One part is to carry both windings and all terminals of a 400/24 V transformer. Heights run from the lower yoke's top face, distances from the centre leg's axis.

- Core, earthed: leg 40 × 65 mm, windows 20 × 60 mm. The upper yoke, 65 mm deep, fills heights 60 to 80 mm and is added last.
- Coil: wound on this part, 55.2 mm high, 12.4 mm thick, 13.7 mm in front.
- Leads: sleeved wire up to 2.5 mm, rising to the terminals.
- Terminal housings: seated at 78.8 mm, five poles in front (−18.75 to 11.25 mm), two behind (±3.75 mm), pitch 7.5 mm. Their split feet stand 35.75 mm out, 5.8 × 2.7 mm, narrowing to 4.4 mm, with 0.65 mm side barbs 10.2 mm down.

A wire pulls outward with 60 N, 2.4 mm below the seat. A screwdriver pushes down with 50 N, 45 mm out. Copper reaches about 100 °C. We build 20,000 a year.

Winding former, insulation and terminal carrier in one piece suit injection moulding. PA6-GF30 V0 is stiff when warm and flame retardant.

The bore is 40.5 × 65.5 mm at mid-height and widens to both ends with 0.5° draft. At least 1 mm of plastic stays between copper and centre leg. The flanges end 0.4 mm short of the outer legs. Tube corners of 1.5 mm and rounded flange rims spare the wire.

The upper flange is a comb. Its 4 mm slots open outward, so leads are laid in from the side and mould slides can form them.

Walls before and behind the upper yoke end in ledges 10 mm high, with ten pockets each. A pocket narrows from 6 to 4.6 mm and leaves a shoulder below for the barbs.

On 15 mm of bare wall, 1.2 mm thick, the wire's pull would give 60 × 17 / (15 × 1.2² / 6) = about 280 MPa. Ribs therefore tie wall and ledge to the comb's fingers.

CAD program (CadQuery, mm):

```python
"""Bobbin. Z = 0 is its mid-height, 29.8 mm above the lower yoke's top face; the front faces -Y."""

from math import radians, tan
import cadquery as cq

DRAFT = 0.5
SLOPE = tan(radians(DRAFT))
CORE_W, STACK = 120, 65
TONGUE = CORE_W / 3
WINDOW_H = CORE_W / 2
FACE = STACK / 2
PITCH, POCKETS = 7.5, 10
BOBBIN_H, BORE_PLAY = WINDOW_H - 0.4, 0.5
TUBE_X, TUBE_Y, TUBE_R = TONGUE / 2 + 2, FACE + 1.7, 1.5
FLANGE_X, FLANGE_Y, FLANGE_T, FLANGE_R = 39.6, FACE + 20, 2.2, 9
COMB_SLOT, FINGER_R, RIM_R = 4, 1.5, 1
WALL_W, SEAT = 76, BOBBIN_H / 2 + 19.2
LEDGE_Y, LEDGE_H = FACE + 5.7, 10
POCKET_Y, POCKET_W, POCKET_NECK, POCKET_T = FACE + 3.25, 6, 4.6, 2.9
RIB_T, RIB_H, RIB_Y = 1.3, 3, FACE + 18


def crowned(x, y, radius):
    """Front half of a rounded rectangle whose sides have draft both ways from y = 0."""
    end = x - y * SLOPE
    return (
        cq.Sketch()
        .polygon([(x, 0), (-x, 0), (-end, -y), (end, -y), (x, 0)])
        .vertices("<Y")
        .fillet(radius)
        .reset()
    )


end = BOBBIN_H / 2
flange, tube = crowned(FLANGE_X, FLANGE_Y, FLANGE_R), crowned(TUBE_X, TUBE_Y, TUBE_R)

rib = (
    cq.Workplane("XZ", origin=(0, -TUBE_Y, 0))
    .moveTo(0, (SEAT - LEDGE_H + end) / 2)
    .rect(RIB_T, SEAT - LEDGE_H - end + 2)
    .extrude(RIB_Y - TUBE_Y, taper=DRAFT)
    .cut(
        cq.Workplane("YZ")
        .polyline([(-LEDGE_Y, SEAT), (-RIB_Y, SEAT), (-RIB_Y, end - 0.3), (-LEDGE_Y, end + RIB_H)])
        .close()
        .extrude(RIB_T, both=True)
    )
)

# narrows downward, and leaves a shoulder beside each rib
pocket = (
    cq.Workplane("XY")
    .rect(POCKET_W, POCKET_T)
    .workplane(offset=-LEDGE_H)
    .rect(POCKET_NECK, POCKET_T - 2 * LEDGE_H * SLOPE)
    .loft(ruled=True)
)

# wall, ledge and ribs that carry the terminals
wall = (
    cq.Sketch()
    .push([(0, (SEAT + end - 1) / 2)])
    .rect(WALL_W, SEAT - end + 1)
    .reset()
    .vertices(">Y")
    .fillet(1)
    .reset()
)
ribs = (
    cq.Workplane("XY")
    .rarray(PITCH, 1, POCKETS - 1, 1)
    .eachpoint(lambda loc: rib.val().moved(loc))
)
pockets = (
    cq.Workplane("XY", origin=(0, -POCKET_Y, SEAT))
    .rarray(PITCH, 1, POCKETS, 1)
    .eachpoint(lambda loc: pocket.val().moved(loc))
)
carrier = (
    cq.Workplane("XZ", origin=(0, -FACE, 0))
    .placeSketch(wall)
    .extrude(LEDGE_Y - FACE, taper=DRAFT)
    .cut(
        cq.Workplane("YZ")
        .polyline([(-TUBE_Y, 0), (-TUBE_Y, SEAT - LEDGE_H), (-LEDGE_Y, SEAT - LEDGE_H + 0.1), (-LEDGE_Y, 0)])
        .close()
        .extrude(WALL_W, both=True)
    )
    .cut(
        cq.Workplane("YZ")
        .polyline([(0, 0), (0, SEAT), (-FACE - BORE_PLAY / 2 - SEAT * SLOPE, SEAT), (-FACE - BORE_PLAY / 2, 0)])
        .close()
        .extrude(WALL_W, both=True)
    )
    .union(ribs)
    .cut(pockets)
)

inner, fall = end - FLANGE_T, FLANGE_Y * SLOPE
# the winding space, and draft on the fingers
winding = (
    cq.Workplane("YZ")
    .polyline([(0, -inner), (0, inner), (-FLANGE_Y, inner + fall), (-FLANGE_Y, -inner - fall)])
    .close()
    .extrude(FLANGE_X, both=True)
)
finger_draft = (
    cq.Workplane("YZ")
    .polyline([(-TUBE_Y, end), (-FLANGE_Y, end), (-FLANGE_Y, end - 0.2)])
    .close()
    .extrude(FLANGE_X, both=True)
)
bobbin = (
    cq.Workplane("XY")
    .placeSketch(flange)
    .extrude(end, both=True)
    .cut(winding)
    .cut(finger_draft)
)
bobbin = (
    bobbin.faces()
    .filter(lambda f: f.normalAt().z * f.Center().z < -inner / 2)
    .edges()
    .filter(lambda e: e.Center().y < -1)
    .fillet(RIM_R)  # the wire runs over these rims
)

comb = (
    crowned(FLANGE_X, FLANGE_Y, FLANGE_R)
    .push([(PITCH * (i - (POCKETS - 3) / 2), -(FLANGE_Y + TUBE_Y) / 2) for i in range(POCKETS - 2)])
    .trapezoid(COMB_SLOT, FLANGE_Y - TUBE_Y, 90 - DRAFT, mode="s")
    .reset()
    .vertices(
        cq.selectors.BoxSelector(
            (-FLANGE_X + FLANGE_R + 1.5, -FLANGE_Y - 1, -1),
            (FLANGE_X - FLANGE_R - 1.5, -FLANGE_Y + 1, 1),
        )
    )
    .fillet(FINGER_R)
    .reset()
)
outline = (
    cq.Workplane("XY")
    .placeSketch(comb)
    .extrude(end)
    .union(cq.Workplane("XY", origin=(0, 0, -end)).placeSketch(flange).extrude(end))
)

bore = (
    cq.Workplane("XY", origin=(0, 0, -end))
    .rect(TONGUE + BORE_PLAY + BOBBIN_H * SLOPE, STACK + BORE_PLAY + BOBBIN_H * SLOPE)
    .extrude(end, taper=DRAFT)
    .mirror("XY", (0, 0, 0), union=True)
)

bobbin = (
    bobbin.intersect(outline)
    .union(cq.Workplane("XY").placeSketch(tube).extrude(end, both=True))
    .union(carrier)
    .mirror("XZ", (0, 0, 0), union=True)  # the rear is like the front
    .cut(bore)
)

result = bobbin
```
